This plate joins a hollow servo motor to the centre block of a lift-and-turn actuator and carries the rotor's inner bearing; 1,600 are needed a year. From the block's face (z = 0, y up), the block offers a 24 mm bore 3.3 mm deep, six M3 threads on a 40 mm circle at 30, 150, 210, 240, 300 and 330°, and a 2 mm dowel at (0, −18), while the 42 mm square housing starts at z = 6 with a 38 mm bore, a 2 mm dowel at (11, 18) and four M3 tie screws on a 31 mm square that end at z = 0.5. The 21 × 5 mm bearing starts at z = 0.8 on a spring 20.6 mm across and 2.4 mm high that pushes with 85 N, the 12 mm rotor end reaches z = −1, an encoder board rests at z = 8 on three M2 screws (30.6 mm circle; 40, 140, 270°), and an end-stop blow presses the housing on the plate with 1.2 kN.

The plate has to centre three things on one axis: block, bearing and housing. It is milled from 6061 bar, and the bearing seat is bored in the same holding as the 38 mm housing spigot, so those two agree.

Spring and bearing together need more depth than the 6 mm between block and housing. The seat therefore runs down into the block pilot, to z = −1.6, which leaves a 1.4 mm floor under the spring and a 1.5 mm wall around it. A 16 mm hole in the floor lets the shaft through, and the rotor ends 0.6 mm above it.

The six screw heads must not touch the housing. Their counterbores are 3.2 mm deep for 3 mm heads, and cut into the edge of the spigot. The tie screws thread into the full 6 mm, of which they use 5.5 mm. The spigot is 1.5 mm high, and three 0.5 mm bosses on it bring the board to z = 8. Blind dowel holes on both faces set the angle.

The part in build123d (millimetres):

```python
"""Bearing plate."""

import math
from build123d import *

BODY, CORNER_D, CORNER_R = 42, 54, 1  # square section, its corners turned off
LEAD_IN = 0.4
FIT = 0.02
BLOCK_END = 13
PLATE_END = 19
PITCHES = {1.6: 0.35, 2: 0.4, 2.5: 0.45, 3: 0.5, 5: 0.8}  # ISO coarse threads
DRILL_POINT = 0.3  # height of a 118 degree point over its diameter
FLANGE_PCD, FLANGE_ANGLES = 40, (30, 150, 210, 240, 300, 330)  # M3, for the bearing plates
PLATE_PILOT_D = 24
PLATE_PILOT_H = 3
DOWEL_D = 2
DOWEL_HOLE = 3.6
BLOCK_DOWEL, HOUSING_DOWEL = (0, -18), (11, 18)
SMALL_OD = 21
SMALL_AT = 13.8
WAVE_H = 2.4
PLATE_T, PLATE_SPIGOT_H, PLATE_BORE = PLATE_END - BLOCK_END, 1.5, 16
PLATE_CBORE_D, PLATE_CBORE = 5.8, 3.2
BOSS_D, BOSS_H, BOSS_PCD, BOSS_ANGLES, BOSS_THREAD = 4.4, 0.5, 30.6, (40, 140, 270), 5  # three bosses carry the encoder board
TIE_SQUARE = 31
TIE_HOLE = 3.4
STATOR_OD = 38
UP = (Align.CENTER, Align.CENTER, Align.MIN)


def polar(r, angle, z=0):
    return Vector(r * math.cos(math.radians(angle)), r * math.sin(math.radians(angle)), z)


def outline():
    """The body's section."""
    with BuildSketch() as face:
        Rectangle(BODY, BODY)
        Circle(CORNER_D / 2, mode=Mode.INTERSECT)
        fillet(face.vertices(), CORNER_R)
    return face.sketch


def chamfered(corners):
    """Points (diameter, z) of a profile whose corners are (diameter, z) or (diameter, z, chamfer)."""
    points = []
    for k, (d, z, *size) in enumerate(corners):
        for other in (corners[k - 1], corners[(k + 1) % len(corners)]) if size else ():
            way = Vector((other[0] - d) / 2, other[1] - z).normalized() * size[0]
            points.append((d + 2 * way.X, z + way.Y))
        if not size:
            points.append((d, z))
    return points


def section(*corners):
    """Half section of a round feature, to be revolved about z."""
    with BuildSketch(Plane.XZ) as face:
        with BuildLine():
            Polyline([(d / 2, z) for d, z in chamfered(corners)], close=True)
        make_face()
    return face.sketch


def spigot(d, z0, z1):
    """Half section of a spigot from z0 to its chamfered end at z1."""
    return section((0, z0), (d, z0), (d, z1, LEAD_IN), (0, z1))


def seat(d, z0, z1, lead=LEAD_IN):
    """Half section of a bore from its chamfered mouth at z0 to z1."""
    return section((0, z0), (d + 2 * lead, z0), (d, z0 + math.copysign(lead, z1 - z0)), (d, z1), (0, z1))


def drilled(d, depth):
    """A blind hole down from z = 0, with the drill's point."""
    with BuildPart() as hole:
        revolve(section((0, 0), (d, 0), (d, -depth), (0, -depth - DRILL_POINT * d)), Axis.Z)
    return hole.part


def core_depth(size, depth):
    """How deep a tapped hole is drilled."""
    return depth + 1.5 * PITCHES[size] + 0.05


def tapped(size, depth, flat=False):
    """A blind tapped hole down from z = 0."""
    core, floor = size - PITCHES[size], core_depth(size, depth)
    with BuildPart() as hole:
        revolve(section((0, 0), (size, 0), (size, -depth), (core, -depth), (core, -floor), (0, -floor - (0 if flat else DRILL_POINT * core))), Axis.Z)
    return hole.part


def facing(origin, normal):
    return Location(Plane(origin, z_dir=normal))


TIES = [(x * TIE_SQUARE / 2, y * TIE_SQUARE / 2) for x, y in ((1, 1), (-1, 1), (-1, -1), (1, -1))]
FLANGE_SCREWS = [tuple(polar(FLANGE_PCD / 2, a))[:2] for a in FLANGE_ANGLES]
BOSSES = [tuple(polar(BOSS_PCD / 2, a))[:2] for a in BOSS_ANGLES]

top = PLATE_T + PLATE_SPIGOT_H
with BuildPart() as plate:
    extrude(outline(), PLATE_T)
    revolve(spigot(PLATE_PILOT_D - FIT, 0, -PLATE_PILOT_H), Axis.Z)
    revolve(spigot(STATOR_OD - FIT, PLATE_T, top), Axis.Z)
    with BuildSketch(Plane.XY.offset(top)):
        with Locations(*BOSSES):
            Circle(BOSS_D / 2)
    extrude(amount=BOSS_H)
    Hole(PLATE_BORE / 2)
    revolve(seat(SMALL_OD, top, SMALL_AT - WAVE_H - BLOCK_END), Axis.Z, mode=Mode.SUBTRACT)
    with Locations(*[(x, y, PLATE_T - PLATE_CBORE) for x, y in FLANGE_SCREWS]):
        Hole(TIE_HOLE / 2)
        Cylinder(PLATE_CBORE_D / 2, PLATE_T, align=UP, mode=Mode.SUBTRACT)
    with Locations(*TIES):
        Hole(3 / 2)
    with Locations(*[(x, y, top + BOSS_H) for x, y in BOSSES]):
        add(tapped(2, BOSS_THREAD), mode=Mode.SUBTRACT)
    with Locations((*HOUSING_DOWEL, PLATE_T), facing((*BLOCK_DOWEL, 0), (0, 0, -1))):
        add(drilled(DOWEL_D, DOWEL_HOLE), mode=Mode.SUBTRACT)

result = plate.part
```
